Split rubber blocks hold a robot's cable harness at five places. Each block needs a piece across its top that keeps its halves closed.

- Block: 56 mm long, 22 mm wide and 45 mm high, with the cable bore through its middle.
- Two spacer sleeves, 12 mm outside and 45 mm long, stand 60 mm apart at the block's ends. An M6 screw runs through each into the robot below.
- The harness pulls and twists as the arm moves.
- Chips and coolant mist.
- It comes off whenever the harness is changed, and must go back either way round.
- 6,000 a year.

The sleeves take the screws' force, so the strap only has to bridge the 60 mm between them and hold the rubber down. A flat strip of S235, 3 mm thick, does that.

It is 22 mm wide like the block and 76 mm long, which leaves 4.7 mm of metal outside each 6.6 mm screw hole. Two more holes of the same size lie 10 mm either side of the middle. The pattern is symmetrical, so the strap fits either way round and either face up.

Laser cutting gives outline and holes in one pass. Tumbling takes the burrs off edges that lie beside cables, and zinc plating keeps off rust.

CAD program (CadQuery, mm):

```python
"""Strap."""

import cadquery as cq

CLEAR = {3: 3.4, 4: 4.5, 5: 5.5, 6: 6.6, 8: 9, 10: 11, 12: 13.5, 16: 18}

CLAMP_SPAN = 60
CLAMP_LENGTH = 76
CLAMP_WIDTH = 22
STRAP = 3

result = (
    cq.Workplane("XY")
    .box(CLAMP_LENGTH, CLAMP_WIDTH, STRAP, centered=(True, True, False))
    .edges("|Z")
    .fillet(2)
    .faces(">Z")
    .workplane(origin=(0, 0, STRAP))
    .rarray(CLAMP_SPAN / 3, 1, 4, 1)
    .hole(CLEAR[6])
)
```
